A tethered underwater crawler drags oil hoses and a cable behind it. They are strapped to a 10 mm rope, which must take their pull before the couplings do. This part ties that rope to the hull.

- The hull's floor is 3 mm sheet and shouldn't take the pull. Under it run steel bars, 20 mm deep: two at 120 mm either side of the centreline, 20 mm wide, and one on the centreline, 10 mm wide.
- The bars end 3.5 mm ahead of the hull's rear face.
- The rope pulls with up to 1,000 N, backward or to either side.
- The rope must pass and knot clear of the hull's rear face.
- The tracks' inner edges are 170 mm from the centreline.
- Fresh water and silt, with constant rubbing by the rope. Number needed: 40 a year.

The pull has to reach the bars, not the thin floor. A flat 8 mm plate of stainless 304 lies under all three bars and is welded to them. It is 260 mm wide, the full spread of the outer bars, and overlaps their ends by 29.5 mm.

From there it tapers to a round nose behind the hull. The 20 mm hole takes the 10 mm rope with room to thread it. Its centre is 20 mm behind the hull's rear face, so 10 mm stays free between hole and hull, and 7 mm at the hole's rounded mouth.

The nose leaves 12 mm of metal behind the hole. To tear out, the rope would have to shear it at two places. Each has 12 × 8 = 96 mm², less 8 mm² for its rounded corners, so at 1,000 N they carry 1,000/(2 × 88) = 6 MPa. A sideways pull also twists the plate, but that adds only about 160 N fore and aft on each outer bar, since these are 240 mm apart.

The outline is laser-cut, then tumbled. That takes off the burrs, but breaks the edges by only a few tenths of a millimetre, so they would still saw at the rope, which bends over them under load and in silt. Between cutting and tumbling, the edges of hole and nose are therefore rounded to a radius of 3 mm on both faces, with a corner-rounding cutter. So are the tapered edges on either side of the nose, as far as the outer bars, since a sideways pull lays the rope over them. Where this rounding ends, it leaves a gap of up to 3 mm under the outer bars' rear corners, which the welds fill.

The part in CadQuery (millimetres):

```python
"""Tow eye. Welded under the rear ends of three of the hull's bars, of which the outer two are the runners. The tether's strain rope, to which its hoses and cable are strapped, pulls here.

x runs forward, and z = 0 is the bars' underside. HULL_REAR and HULL_FRONT are the insides of 3 mm walls, so the hull's rear face is at x = -108.
"""

import math
import cadquery as cq

TOW_ROOT, TOW_AT, TOW_HOLE = -75, -128, 20
ROPE_EDGE = 3  # radius of the edges that the rope bends over
RUNNER_Y = 120
RUNNER_LENGTH = 900
BAR_HEIGHT = 20
PLATE_T = 8
HULL_REAR = -105
HULL_FRONT = 796
HULL_X = (HULL_REAR + HULL_FRONT) / 2


def polar(r, angle):
    return r * math.cos(math.radians(angle)), r * math.sin(math.radians(angle))


def touch(point, centre, r, side):
    """Where a line from the point touches the circle: side 1 keeps the circle on the line's right."""
    dx, dy = point[0] - centre[0], point[1] - centre[1]
    x, y = polar(r, math.degrees(math.atan2(dy, dx) - side * math.acos(r / math.hypot(dx, dy))))
    return centre[0] + x, centre[1] + y


def lug_outline(centre, r, *corners):
    """A plate with a round nose: from the nose through the corners and back, clockwise."""
    first, last = touch(corners[0], centre, r, -1), touch(corners[-1], centre, r, 1)
    return (
        cq.Workplane("XY")
        .polyline([first, *corners, last])
        .threePointArc((centre[0] - r, centre[1]), first)
        .close()
    )


half, end = RUNNER_Y + BAR_HEIGHT / 2, HULL_X - RUNNER_LENGTH / 2
result = (
    lug_outline((TOW_AT, 0), TOW_HOLE + 2, (end, half), (TOW_ROOT, half), (TOW_ROOT, -half), (end, -half))
    .moveTo(TOW_AT, 0)
    .circle(TOW_HOLE / 2)
    .extrude(-PLATE_T)
    # hole, nose and tapered edges, on both faces
    .faces("|Z")
    .edges()
    .filter(lambda e: e.Center().x < end)
    .fillet(ROPE_EDGE)
)
```
